A prosthetic little finger has a bare hinge in its middle that needs a skin, both as a seal and for grip. All positions are from the hinge axis: y to the back, z to the tip.

Behind the hinge is a metal link, 12.6 mm wide, y −6 to 8.3, with corners of 4 mm on the palm side and 6 mm on the back. The knuckle axis lies at z −43; stay 20 mm clear of it. Beyond the hinge is a tip 16 mm wide at z 5, y −6.2 to 6.7. It tapers to 12.8 mm at z 20.5 and to 6.4 mm at its end near z 36, where it curves down to y −11.

The hinge bends from 4° to 102° and rests at about 36° in a relaxed hand. Its return springs give only 20 N mm when straight. Handles bear on the palm side at z −13, with up to 49 N. Clinics take the skin off by hand to reach the mechanism. Sweat, daily wear. 200 a year.

The springs set the hardest limit: with 20 N mm to straighten the tip, the skin may take only part of it. I use soft silicone, 30 Shore A, pressed between two halves round a finger-shaped core.

It is moulded at the resting bend of 36°, so it is slack where the finger spends most of its time. From z −10 to 16 the wall is only 0.55 mm and stands off the links. Three pleats across the crook, 1.3 to 2.2 mm deep, open as the tip straightens. I estimate 10 N mm for that, still to be measured.

Elsewhere it has to hold on by itself. The inside is 0.25 mm a side smaller than link and tip, and the wall on the link is about 1.45 mm at the hem, 1 mm on the palm corners there, and thickens to about 2 mm by z −10. That grips without glue and still pulls off by hand.

A raised pad, 11 × 4.5 mm, sits at z −13 where handles bear. The hem starts at z −20, 23 mm from the knuckle.

The model, in FreeCAD:

```python
"""Little cover."""

import math

import FreeCAD as App
import Part
from FreeCAD import Vector

FINGERS = {
    "index": ((18, 6, 135.3), 3, 48, "Long", "Short"),
    "middle": ((-3.6, 9, 138), 0, 29, "Long", "Short"),
    "ring": ((-21.6, 10, 130), -1.5, 33, "Short", "Long"),
    "little": ((-39.7, 10, 119.4), -3.5, 29, "Short", "Short"),
}
LINK = {"Long": 49, "Short": 43}  # knuckle to middle joint
TIP_EXTRA = {"Long": 5, "Short": 0}
COUPLING = 1.09
REST_BEND = 4
STRETCH = 0.25
TUBE_WIDTH = 12.6
TUBE_PALM = 4.5
TUBE_BACK = 18.8
TUBE_PALM_R = 4
TUBE_BACK_R = 6
JOINT_Y = 10.5
CHEEKS = 16
TIP_LINK_ROWS = [(5, 16, -6.2, 6.7, 3), (7, 16, -6.2, 6.4, 3), (20.5, 12.8, -6.8, 4, 4.6)]  # z, width, palm, back, corner radius
TIP_NOSE_ROWS = [(12.8, -7, 22.5, 3.9, 24, 4.8), (11, -8.3, 25.7, 0.3, 28.4, 4)]
FINGERTIP_ROWS = [(8.8, -10.7, 29.8, -3, 34.6, 3.8), (6.4, -11.3, 32, -6.6, 36.6, 2.9)]
COVER_START = 23  # from the knuckle
COVER_ROWS = [
    (7.6, -7.3, -16, 9.6, -16, 2.6), (7.9, -7.5, -13, 9.7, -13, 2.6), (8.3, -7.8, -10, 9.8, -10, 2.7), (9.1, -8.7, -6, 9.7, -6, 2.8),
    (9.5, -10.2, 0, 9.7, 0, 2.9), (9.4, -9.1, 5.5, 8.8, 5.5, 2.9), (8.8, -8, 10, 7.8, 10, 2.9), (7.9, -7.9, 15, 6.7, 15, 2.8),
    (7.3, -8, 18.5, 5.8, 19, 2.7), (7.5, -8.3, 21, 5.8, 23, 2.5), (7.2, -8.8, 23, 4.6, 26.5, 2.4), (6.4, -9.6, 25, 1.8, 29, 2.4),
    (6.2, -11, 27.5, -0.2, 33, 2.4), (5.9, -12.4, 29.5, -2.3, 36.5, 2.3), (5.3, -13.2, 30.8, -5.2, 38.3, 2.1), (4.3, -13, 32.2, -7.3, 38.5, 2),
]
COVER_HEM = (7.5, -7.2, 9.5, 2.6)
COVER_BEND = {-6: 0.1, 0: 0.5, 5.5: 0.88}  # share of the joint's bend at these rows
COVER_FREE, COVER_WALL = (-10, 16), 0.55  # between these heights the wall is thin and stands off the links
CREASES, CREASE_WIDTH = {-7.5: 1.3, 0: 2.2, 7.5: 1.9}, 0.8  # height: depth
PALM_PAD, PALM_PAD_AT, PALM_PAD_R, COVER_SEAM = (11, 4.5), (-8.7, -13), 10, 0.12


def joint_bend(finger):
    return REST_BEND + COUPLING * FINGERS[finger][2]


def slot(start, end, width, along):
    """A solid slot between two centres, drawn out along a vector."""
    over = (end - start).normalize() * (width / 2)
    side = (end - start).cross(along).normalize() * (width / 2)
    outline = [
        Part.LineSegment(start + side, end + side),
        Part.Arc(end + side, end + over, end - side),
        Part.LineSegment(end - side, start - side),
        Part.Arc(start - side, start - over, start + side),
    ]
    return Part.Face(Part.Wire([part.toShape() for part in outline])).extrude(along)


def skin(rings):
    """A smooth solid through rings of points."""
    count = len(rings[0]) // 4
    wires = []
    for ring in rings:
        curve = Part.BSplineCurve()
        curve.interpolate(Points=ring, PeriodicFlag=True, Parameters=[float(k) for k in range(len(ring) + 1)])
        wires.append(Part.Wire([curve.toShape(k * count, (k + 1) * count) for k in range(4)]))
    return Part.makeLoft(wires, True, False, False, 8)


def oval(angle, fullness):
    """A point of the unit oval; fullness 2 is a circle, 6 nearly a square."""
    c, s = math.cos(math.radians(angle)), math.sin(math.radians(angle))
    size = (abs(c) ** fullness + abs(s) ** fullness) ** (-1 / fullness)
    return size * c, size * s


def row_at(rows, z):
    """The sizes at height z, on curves through the rows that never overshoot."""
    def rate(k, i):
        k = min(max(k, 0), len(rows) - 2)
        return (rows[k + 1][i] - rows[k][i]) / (rows[k + 1][0] - rows[k][0])

    def slope(k, i):
        before, after = rate(k - 1, i), rate(k, i)
        return 2 * before * after / (before + after) if before * after > 0 else 0

    z = min(max(z, rows[0][0]), rows[-1][0])
    k = min(sum(row[0] <= z for row in rows), len(rows) - 1) - 1
    step = rows[k + 1][0] - rows[k][0]
    t = (z - rows[k][0]) / step
    return [
        (1 - t) ** 2 * ((1 + 2 * t) * rows[k][i] + t * step * slope(k, i)) + t * t * ((3 - 2 * t) * rows[k + 1][i] + (t - 1) * step * slope(k + 1, i))
        for i in range(1, len(rows[0]))
    ]


def finger_section(width, palm, back, palm_r, back_r, less=0):
    x, palm, back = width / 2 - less, palm + less, back - less
    palm_r, back_r = palm_r - less, back_r - less
    up = Vector(0, 0, 1)
    arcs = [
        Part.makeCircle(palm_r, Vector(x - palm_r, palm + palm_r, 0), up, 270, 360),
        Part.makeCircle(back_r, Vector(x - back_r, back - back_r, 0), up, 0, 90),
        Part.makeCircle(back_r, Vector(back_r - x, back - back_r, 0), up, 90, 180),
        Part.makeCircle(palm_r, Vector(palm_r - x, palm + palm_r, 0), up, 180, 270),
    ]
    edges = []
    for arc, following in zip(arcs, arcs[1:] + arcs[:1]):
        edges += [arc, Part.makeLine(arc.Vertexes[-1].Point, following.Vertexes[0].Point)]
    return Part.Wire(edges)


def tube_section(less=0):
    return finger_section(TUBE_WIDTH, TUBE_PALM, TUBE_BACK, TUBE_PALM_R, TUBE_BACK_R, less)


def tip_plane(palm, back, size):
    """The plane through a palm and a back point, and half the way between them; a long tip is drawn out toward its end."""
    palm, back = Vector(0, *palm), Vector(0, *back)
    middle, rise = (palm + back) * 0.5, (back - palm) * 0.5
    middle += Vector(0, 0, TIP_EXTRA[size] * min(max((middle.z - TIP_LINK_ROWS[-1][0]) / 10, 0), 1))
    tilt = math.degrees(math.atan2(rise.z, rise.y))
    return App.Placement(middle, App.Rotation(Vector(1, 0, 0), tilt)), rise.Length


def slanted_sections(rows, size, less=0):
    sections = []
    for width, *ends, corner in rows:
        plane, half = tip_plane(ends[:2], ends[2:], size)
        sections.append(finger_section(width, -half, half, corner, corner, less).transformed(plane.toMatrix()))
    return sections


def tip_link_sections(less=0):
    return [finger_section(width, palm, back, r, r, less).translated(Vector(0, 0, z)) for z, width, palm, back, r in TIP_LINK_ROWS] + slanted_sections(TIP_NOSE_ROWS, "Short", less)


def cover_rows(finger):
    """From the hem on; each row begins with how far along the skin it lies, and ends with its share of the bend."""
    half, palm, back, fullness = COVER_HEM
    hem = COVER_START - LINK[FINGERS[finger][3]]
    return [((row[2] + row[4]) / 2 - row[0], *row, COVER_BEND.get(row[2], row[2] > 0)) for row in [(half, palm, hem, back, hem, fullness), *COVER_ROWS]]


def cover_station(finger, z):
    """How far along the skin that height lies."""
    return row_at([(row[3], row[0]) for row in cover_rows(finger)], z)[0]


def cover_section(finger, station):
    """Its plane, bent with the middle joint; its half width, half height and fullness."""
    half, *ends, fullness, share = row_at(cover_rows(finger), station)
    plane, rise = tip_plane(ends[:2], ends[2:], FINGERS[finger][4])
    bend = App.Placement(Vector(0, 0, 0), App.Rotation(Vector(1, 0, 0), share * joint_bend(finger)))
    return bend * plane, half, rise, fullness


def cover_rings(finger, start, end, steps, angles, wall=0):
    rings = []
    for k in range(steps + 1):
        plane, half, rise, fullness = cover_section(finger, start + (end - start) * k / steps)
        rings.append([plane.multVec(Vector((half - wall) * c, (rise - wall) * s, 0)) for c, s in (oval(angle, fullness) for angle in angles)])
    return rings


def creases(finger, wall=0):
    """The pleats across the crook, which open as the tip straightens."""
    pleats = []
    for z, depth in CREASES.items():
        plane, _, rise, _ = cover_section(finger, cover_station(finger, z))
        ends = [plane.multVec(Vector(-CHEEKS, reach - rise, 0)) for reach in (0, depth - CREASE_WIDTH / 2)]
        pleats.append(slot(*ends, CREASE_WIDTH + 2 * wall, Vector(2 * CHEEKS, 0, 0)))
    return Part.Compound(pleats)


def palm_pad():
    y, z = PALM_PAD_AT
    length, width = PALM_PAD
    reach = (length - width) / 2
    pad = slot(Vector(-reach, -4, z), Vector(reach, -4, z), width, Vector(0, y, 0))
    pad = pad.common(Part.makeCylinder(PALM_PAD_R, -2 * z, Vector(0, y + PALM_PAD_R, 2 * z)))
    front = min(pad.Faces, key=lambda face: face.CenterOfMass.y)
    return pad.makeFillet(1, front.Edges)


def cover_skin(finger):
    """The outside of a cover: its back and its palm half, with a fine seam between them along each side."""
    rows = cover_rows(finger)
    span = finger, rows[0][0], rows[-1][0], 100
    halves = []
    for start in (0, 180):
        points = cover_rings(*span, [start + 1 + 8.9 * k for k in range(21)])
        surface = Part.BSplineSurface()
        surface.approximate(Points=points, DegMin=3, DegMax=3, Continuity=2, Tolerance=0.04, ParamType="ChordLength")
        halves.append(surface.toShape())
    seams = []
    for angle in (0, 180):
        seam = Part.BSplineCurve()
        seam.approximate(Points=[ring[0] for ring in cover_rings(*span, [angle], -COVER_SEAM)], DegMin=3, DegMax=3, Tolerance=0.02)
        seams.append(seam)
    flanks = []
    for half in halves:
        borders = sorted(half.Edges, key=lambda edge: edge.CenterOfMass.x)
        flanks += [borders[end].Curve.makeRuledSurface(seam).toShape() for end, seam in zip((-1, 0), seams)]
    side = Part.Compound(halves + flanks)
    side.sewShape()
    ends = sorted(side.Edges, key=lambda edge: edge.Length)[:-len(side.Faces)]
    rims = [Part.Face(Part.Wire(edges)) for edges in Part.sortEdges(ends)]
    shell = Part.Compound(side.Faces + rims)
    shell.sewShape()
    outside = Part.makeSolid(shell.Shells[0])
    if not outside.isValid():
        outside.fix(1e-7, 1e-7, 1e-3)
    return outside.fuse(palm_pad()).removeSplitter().cut(creases(finger))


def cover_room(finger, past=1):
    """The inside of a cover: tight on the housing and the tip, free round the joint."""
    *_, size, tip_size = FINGERS[finger]
    hem = COVER_START - LINK[size] - past
    room = skin(cover_rings(finger, *(cover_station(finger, z) for z in COVER_FREE), 18, range(0, 360, 10), COVER_WALL))
    room = room.cut(creases(finger, COVER_WALL))
    tube = Part.Face(tube_section(STRETCH).translated(Vector(0, -JOINT_Y, hem)))
    tube = tube.extrude(Vector(0, 0, COVER_FREE[0] + 0.5 - hem))
    tip = Part.makeLoft(tip_link_sections(STRETCH) + slanted_sections(FINGERTIP_ROWS, tip_size, STRETCH), True, True)
    tip = tip.common(Part.makeBox(2 * CHEEKS, 60, 40, Vector(-CHEEKS, -30, COVER_FREE[1] - 0.5)))
    tip = tip.rotated(Vector(0, 0, 0), Vector(1, 0, 0), joint_bend(finger))
    return room.fuse(tube).fuse(tip).removeSplitter()


finger = "little"

# Moulded at the bend as drawn, in 30 Shore A, so thin and pleated at the joint that about 10 N mm straightens it
cover = cover_skin(finger).cut(cover_room(finger))

result = cover
Part.show(result)
```
